Design the right wall of a desktop laser engraver's box. Measure from the middle of its lower edge, on the desk: y to the rear, z up.

1. Front and back plates lie against its ends at y = ±70.5, with joints at z = 39.5 and 152.5. A top plate lies on its upper edge at z = 190, with joints at y = ±31.5. Each of these joints offers a 3.4 mm hole between two 4.4 mm square openings, 7 mm to either side. The plates are 4 mm thick and the screws M3 x 12.
2. A floor (centre z = 12, joints at y = ±31.5) and an inner wall (centre y = 40, joints at z = 112.5 and 162) meet its inner face edge-on. Each joint brings an M3 nut and two 4 x 4 mm tabs at 7 mm to either side; their sheet may be 4.2 mm thick.
3. A USB socket, 10.9 mm in y by 12 mm in z, sits at y = 52, z = 135, and may be 0.5 mm out of place. A power plug with a grip of up to 10 mm enters at y = 53.1, z = 155.5.
4. Users want to see the work from the side. The laser that burns it gives 1 W of blue light, at 450 nm.
5. Yearly need: 10,000.

Everything here can be cut through a flat sheet, so it is laser-cut 4 mm black acrylic.

Six joints lie on the plate's own edges. Each has two 4 x 4 mm tabs for the neighbour's openings and a T-slot between them: a 3.2 mm channel, 9.5 mm deep, with a 5.8 x 2.8 mm pocket for an M3 nut. The pocket starts 4 mm in, so a 12 mm screw passes the neighbour, the bridge and the whole nut. For floor and inner wall the plate has 3.4 mm holes and 4.4 mm mortises instead.

The USB opening is 12.1 x 13.2 mm, 0.6 mm larger than the shell on each side. The power hole is 11 mm, so the plug's grip can enter.

The window is 130 mm high. Above z = 103 its rear edge steps forward to y = 28.5, which leaves 9 mm of sheet in front of the inner wall's mortises. There are also three 3.4 mm holes, and an arch that leaves two feet.

Through an open window, light of a 1 W laser thrown back from the work can injure the eye of a user who looks in. So the three holes take M3 x 12 screws, which 3 mm holes would leave no play; with nuts inside, they hold a 3 mm pane of laser-filter acrylic on the outer face. It overlaps the window by 8 mm, but by only 6 mm along the slope from z = 89 to 103, to clear the inner wall's tabs. It must have an optical density of at least 4 at 450 nm, which lets no more than 0.1 mW of the 1 W through. The pane is a part of its own, and the laser must not run without it.

The part in FreeCAD (millimetres):

```python
"""Right plate, drawn flat: X is the brief's y, Y is its z, and Z runs from the inner face outward."""

import FreeCAD as App
import Part
from FreeCAD import Vector

DEPTH = 149
PLATE, PLATE_SCATTER = 4, 0.2  # black cast acrylic, gauged to plus or minus this before it is cut
INNER_Y = DEPTH / 2 - PLATE
FLOOR_Z, TOP_Z = 10, 190  # undersides of the floor plate and the top plate
WALL_Y = 38
CORNER_R = 1
FOOT_H = 5
FOOT_Y = 51
SIDE_WINDOW = [(-53, 167), (-53, 57), (-33, 37), (42.5, 37), (42.5, 89), (28.5, 103), (28.5, 148), (9.5, 167)]
SIDE_HOLES, SIDE_HOLE_D = [(-1.5, 171), (-21.5, 33), (34.5, 33)], 3.4  # for the M3 screws that hold the laser-filter pane on the outer face
TAB, TAB_OFFSET, TAB_PLAY = 4, 7, 2 * PLATE_SCATTER  # a tab on each side of every frame screw
M3_CLEAR = 3.4
T_CHANNEL, T_DEPTH, T_BRIDGE = 3.2, 9.5, 4  # T-slot for an M3 screw, tightened to 0.1 N m for the acrylic's sake
T_POCKET = (5.8, 2.8)  # takes an ISO 4032 M3 nut
END_JOINTS_Z = (39.5, 152.5)
SIDE_JOINTS_Y = (-31.5, 31.5)
WALL_JOINTS_Z = (112.5, 162)
BOARD_T = 1.6
BOARD_AT = (71, 114)
BOARD_LIFT = 3
BOARD_Y = WALL_Y + PLATE + BOARD_LIFT
USB_AT = (10.7, 21)
USB_SHELL = (16.3, 12, 10.9)
JACK_AT = (13.5, 41.5)
JACK_AXIS = 6.5
JACK_HOLE = 11
USB_PLAY = 0.6  # a side, for the scatter of wall, mortise, spacer and board


def block(x, y, width, height):
    """A plate-thick block centred on x, with its low side at y."""
    return Part.makeBox(width, height, PLATE, Vector(x - width / 2, y, 0))


def hole(x, y, diameter):
    return Part.makeCylinder(diameter / 2, PLATE, Vector(x, y, 0))


def prism(points):
    corners = [Vector(x, y, 0) for x, y in points]
    return Part.Face(Part.makePolygon(corners + corners[:1])).extrude(Vector(0, 0, PLATE))


def at(x, y, angle=0):
    return App.Placement(Vector(x, y, 0), App.Rotation(Vector(0, 0, 1), angle))


def placed(shape, places):
    return [shape.transformed(place.toMatrix()) for place in places]


def tabs():
    return Part.makeCompound([block(x, 0, TAB, PLATE) for x in (-TAB_OFFSET, TAB_OFFSET)])


def t_slot():
    channel = block(0, -T_DEPTH, T_CHANNEL, T_DEPTH)
    pocket = block(0, -T_BRIDGE - T_POCKET[1], *T_POCKET)
    return channel.fuse(pocket).removeSplitter()


def mortises():
    size = PLATE + TAB_PLAY
    slots = [block(x, -size / 2, TAB + TAB_PLAY, size) for x in (-TAB_OFFSET, TAB_OFFSET)]
    return Part.makeCompound([hole(0, 0, M3_CLEAR)] + slots)


def arch(half):
    return prism([(-half, 0), (half, 0), (half - FOOT_H, FOOT_H), (-half + FOOT_H, FOOT_H)])


def edge_joints(half, along):
    """Joints on a plate's left and right edges, each facing outward."""
    return [at(s * half, v, -90 * s) for s in (-1, 1) for v in along]


def side_plate():
    window = prism(SIDE_WINDOW)
    window = window.makeFillet(CORNER_R, [e for e in window.Edges if e.BoundBox.ZLength > PLATE / 2])

    joints = edge_joints(INNER_Y, END_JOINTS_Z) + [at(y, TOP_Z) for y in SIDE_JOINTS_Y]
    body = block(0, 0, 2 * INNER_Y, TOP_Z).multiFuse(placed(tabs(), joints)).removeSplitter()

    mortises_at = [at(y, FLOOR_Z + PLATE / 2) for y in SIDE_JOINTS_Y]
    mortises_at += [at(WALL_Y + PLATE / 2, z, 90) for z in WALL_JOINTS_Z]

    cuts = [arch(FOOT_Y), window]
    cuts += placed(t_slot(), joints)
    cuts += placed(mortises(), mortises_at)
    cuts += [hole(x, y, SIDE_HOLE_D) for x, y in SIDE_HOLES]
    return body.cut(cuts)


usb_height = USB_SHELL[1] + 2 * USB_PLAY
usb = block(
    BOARD_Y + BOARD_T + USB_SHELL[2] / 2,
    BOARD_AT[1] + USB_AT[1] - usb_height / 2,
    USB_SHELL[2] + 2 * USB_PLAY,
    usb_height,
)
jack = hole(BOARD_Y + BOARD_T + JACK_AXIS, BOARD_AT[1] + JACK_AT[1], JACK_HOLE)

result = side_plate().cut([usb, jack]).removeSplitter()
Part.show(result)
```
